At the end of a screwdriving head we need a tip that picks up an M3 pan-head screw (ISO 7045, head up to 5.6 mm across and 2.4 mm high) by suction and holds it in line with the bit.

The datum is the underside of the vacuum chamber it is fitted to. The chamber has an M8 × 1 thread there, 11.5 mm deep, on the bit's axis, and the air is drawn off above it. The bit is 4 mm thick, turns inside the tip and ends 27 mm below the datum. It must not touch the screw's head before the tip is pushed back.

Springs press the tip on the work with up to 10 N; at the end of its stroke it may take 70 N. Suction is 0.8 bar. Technicians will swap the tip for other screw sizes with a hand tool. It meets steel screws all day. 600 a year.

The tip is round throughout and rubs on steel screw heads, so it is turned from 303 stainless bar. Two flats, 9 mm across, are milled on its 11 mm collar for a spanner.

It reaches 30 mm below the datum. The mouth is 2.5 mm deep, so a 2.4 mm head sits fully inside, its shoulder 0.5 mm short of the bit's point, which faces the open recess. At 5.8 mm the mouth is 0.2 mm wider than the largest head, and a 0.4 mm cone guides the head in. The head closes the 4.8 mm bore above the mouth, and suction over its 18 mm² gives 1.4 N, far more than the screw weighs.

The bore leaves a 0.4 mm ring round the bit for the air. The sleeve is 7.5 mm outside. Its rim at the cone is 0.45 mm thick and has 10 mm², so 70 N loads it to 7 MPa.

The threaded end is 10 mm long, of which 2 mm are a relief, so that the collar seats flat on the chamber.

The model, in CadQuery:

```python
"""Nozzle. Its origin is on its collar's upper face."""

import cadquery as cq

NOZZLE_LENGTH, NOZZLE_D, NOZZLE_COLLAR, NOZZLE_THREAD, NOZZLE_RELIEF = 30, 7.5, (11, 5), (8, 1, 10), (6.6, 2)
NOZZLE_BORE, NOZZLE_MOUTH, NOZZLE_CONE, NOZZLE_FLATS = 4.8, (5.8, 2.5), 0.4, 9  # the mouth takes the head of an ISO 7045 M3 screw

(m, pitch, thread), (relief_d, relief), (collar_d, collar) = NOZZLE_THREAD, NOZZLE_RELIEF, NOZZLE_COLLAR

nozzle = (
    cq.Workplane("XZ")
    .polyline([
        (0, thread), (m / 2 - 0.7, thread), (m / 2, thread - 0.7), (m / 2, relief),
        (relief_d / 2, relief), (relief_d / 2, 0), (collar_d / 2, 0), (collar_d / 2, -collar),
        (NOZZLE_D / 2, -collar - (collar_d - NOZZLE_D) / 2), (NOZZLE_D / 2, -NOZZLE_LENGTH), (0, -NOZZLE_LENGTH),
    ])
    .close()
    .revolve(360, (0, 0), (0, 1))
    .faces(">Z").workplane().hole(NOZZLE_BORE)
    .faces("<Z").workplane().hole(*NOZZLE_MOUTH)
    .faces("<Z").edges(cq.selectors.RadiusNthSelector(0)).chamfer(NOZZLE_CONE)  # centres the screw's head
)

# for a spanner
flats = (
    cq.Workplane("XY")
    .rarray(NOZZLE_FLATS + collar_d, 1, 2, 1)
    .rect(collar_d, collar_d)
    .extrude(-2 * collar)
)

result = nozzle.cut(flats)
```
